- Keeps a tilt bearing in the side of a camera head and holds the shaft seal outside it. One on each side.
- Head housing: flat aluminium face, 8 mm thick, with a 30 mm through bore for a 17 × 30 × 7 mm bearing. The bearing's face lies 0.25 mm inside; that play must remain.
- Shaft: 17 mm, tilts ±92°. Lip seal: 17 × 23 × 3 mm.
- A camera pod turns with the shaft, its flat face 5 mm from the housing.
- On one side a stop screw's head sweeps past on the pod, no nearer than 24 mm to the axis.
- End thrust: about 27 N, when the head lies on its side during assembly.
- Dust and drips; visible. Needed: 240 a year.

Five millimetres between housing and pod must hold the cover, its screws and the seal. The ring is therefore 4 mm thick, which takes the 3 mm seal with 0.5 mm to spare on both sides and leaves 1 mm to the pod.

Its bore is 23 mm for the seal. Since the bearing is 30 mm across, the ring reaches 3.5 mm in over it, which covers the whole face of its outer race and stops it from walking out. The cover seats on the housing, not on the bearing, so the 0.25 mm of play stays.

The outside diameter is 46 mm, 1 mm inside the path of the stop screw. Three M3 screws sit on a 37 mm circle, outside the bearing's bore, and are countersunk so that nothing stands up toward the pod.

It is turned from 6061-T6 bar, so bore and faces come true together, then drilled in a jig and powder coated white with the bore masked: a coat of 0.06 to 0.1 mm on its wall would leave it 0.12 to 0.2 mm too small for the seal. Both sides take the same piece.

CAD program (CadQuery, mm):

```python
"""Seal cover."""

import cadquery as cq

SEAL_COVER_D, SEAL_COVER_T, SEAL_COVER_PCD, TILT_SEAL_D = 46, 4, 37, 23
CLEARANCE = {3: 3.4, 4: 4.5, 5: 5.5, 6: 6.6, 8: 8.4}


def sunk(places, d):
    """A clearance hole for an ISO 10642 screw."""
    return places.cskHole(CLEARANCE[d], 2.24 * d, 90)


cover = (
    cq.Workplane("XY")
    .circle(SEAL_COVER_D / 2)
    .circle(TILT_SEAL_D / 2)
    .extrude(SEAL_COVER_T)
    .faces(">Z")
    .edges()
    .chamfer(0.5)
)
cover = sunk(
    cover.faces(">Z").workplane(origin=(0, 0, SEAL_COVER_T)).polarArray(SEAL_COVER_PCD / 2, 180, 360, 3),
    3,
)

result = cover
```
